Side skirts on a tracked robot stand off from the track frames on short posts, two for each side: 160 a year. Design the post.

Take the outer face of the frame plate as the datum. The post is welded square to it, and to the inner face of a mounting tab 91 mm further out. The skirt's outer face is at 125 mm. Someone may step on its edge, so allow 1 kN across the post at that distance, all on one post.

It passes through the inside of the running belt. The nearest moving thing is a 150 mm roller, whose axis lies 77 mm forward and 87 mm above the post's. Beside the front post of each side, the belt tensioner's jack block is welded to the same face of the frame and stands 49 mm out from it. Its rear face is 25 mm ahead of the post's axis, and its lower edge starts 4 mm above that axis. Mud, water and grit reach everything here. The tab has a small hole on the post's axis.

The load can come from any side, so a round tube suits better than a flat bracket, and it needs no alignment in the weld jig. I saw it from 40 x 4 mm S235 tube, with both ends square, 91 mm long.

At the frame plate 1 kN at 125 mm gives 125 N m. The tube's section modulus is 3,700 mm³, so the stress is 34 MPa. That leaves room for a hard knock against a wall, which nobody can put a number to.

The roller's rim is 116 - 75 = 41 mm from the post's axis, so a 20 mm radius leaves 21 mm for mud to fall through. A 4 mm wall is easy to weld all round without burning through. At the front posts, though, the jack block leaves only 5 mm beside the tube, too little for a torch: weld these posts to the frame first, with a fillet of 4 mm at most so that the block still sits flat, and the block after them. The block's rear seam then stops short beside the tube; its front seam, which the tensioner's spring pulls on, runs the full length. The tube needs no holes of its own: the one in the tab lets gas out while the second end is welded.

The part in OpenSCAD (millimetres):

```openscad
// Skirt post.

$fn = 96;

TRACK_Y = 600;
FRAME_T = 10;
SKIRT_Y = 730;
SKIRT_T = 2;
PAN_DEPTH = 22;
TAB_T = 10;
TAB_Y = SKIRT_Y - PAN_DEPTH - SKIRT_T;
eps = 0.01;


module tube(d, wall, length) {
    difference() {
        cylinder(d = d, h = length);
        translate([0, 0, -eps])
            cylinder(d = d - 2 * wall, h = length + 2 * eps);
    }
}


tube(40, 4, TAB_Y - TAB_T - TRACK_Y - FRAME_T / 2);
```
